When a user presses a button on the rotor's lid, this pin spreads the tails of the drive's pawls, and the rotor comes free. It lives in the hub and must stay there when the lid is off.

Measure up from its lower tip at rest. The pawls' tails meet on the axis just below. The hub guides the pin in an 8.2 mm bore from z = 11 to 45. Below that bore is a room 16 mm across, down to z = 4; above it, a room 14 mm across. A return spring, 8.9 mm inside and 10.5 outside, stands on z = 45 and is 31 mm long when fitted.

The button's rod ends at z = 83 and comes down 7 mm. Its first 1.5 mm must be free, so the pin travels 5.5 mm, under at most 50 N. Cleaning fluids and steam reach it. We make 800 a year.

The pin slides in a wet steel bore and rubs on hard pawls, so it is ground 17-4PH rod, turned at its ends and passivated. At 8 mm it has 0.2 mm of play in the guide.

Its length follows from the free travel: 83 less 1.5 gives 81.5 mm.

The nose is a cone, 6 mm long, from a 1 mm tip to the full diameter. It enters between the tails and spreads them gradually.

Two grooves make it captive. One at z = 76 takes a clip that the spring pushes up. The other, just below the guide, takes a circlip that stops against the end of the bore at z = 11. At full travel that circlip is still inside its room. With the circlip off, the pin lifts out upward.

A 1 mm chamfer breaks the upper end.

The part in build123d (millimetres):

```python
"""Release plunger."""

from build123d import *

HUB_Z = 50
LOCK_Z = 24
CLIP_ROOM_TOP = 41
GUIDE_TOP = 75
SCREW_Z = 162.5
ROD_Z = SCREW_Z + 0.5
PLUNGER_D, PLUNGER_Z, NOSE_D, NOSE_H, ROD_GAP = 8, HUB_Z + LOCK_Z + 6, 1, 6, 1.5
PLUNGER_H = ROD_Z - ROD_GAP - PLUNGER_Z
STOP_D = 7.6
STOP_H = 0.8
STOP_Z = HUB_Z + CLIP_ROOM_TOP - STOP_H - PLUNGER_Z
RETURN_FITTED = 31
KEEPER_D = 6
KEEPER_H = 0.7
KEEPER_Z = HUB_Z + GUIDE_TOP + RETURN_FITTED - PLUNGER_Z


def section(*corners):
    """Half of a section through the axis; a corner is (r, z) or (r, z, radius)."""
    with BuildSketch(Plane.XZ) as half:
        Polygon(*[corner[:2] for corner in corners], align=None)
        for r, z, *radius in corners:
            if radius:
                fillet(half.vertices().sort_by_distance((r, z))[0], radius[0])
    return half.sketch.face()


def grooves(sizes):
    """Sections of the ring grooves in a shaft, each as diameter, width and the height of its middle."""
    with BuildSketch(Plane.XZ) as rooms:
        for d, width, z in sizes.values():
            with Locations((d / 2, z)):
                Rectangle(5, width, align=(Align.MIN, Align.CENTER))
    return rooms.sketch


PLUNGER_NOSE, PLUNGER_TOP = [(NOSE_D / 2, 0), (PLUNGER_D / 2, NOSE_H)], [(PLUNGER_D / 2, PLUNGER_H - 1), (PLUNGER_D / 2 - 1, PLUNGER_H)]
STOP_GROOVE = {"circlip groove": (STOP_D, STOP_H + 0.1, STOP_Z + STOP_H / 2)}
KEEPER_GROOVE = {"clip groove": (KEEPER_D, KEEPER_H + 0.05, KEEPER_Z + KEEPER_H / 2)}

with BuildPart() as plunger:
    revolve(section((0, 0), *PLUNGER_NOSE, *PLUNGER_TOP, (0, PLUNGER_H)), Axis.Z)
    revolve(grooves(STOP_GROOVE | KEEPER_GROOVE), Axis.Z, mode=Mode.SUBTRACT)

result = plunger.part
```
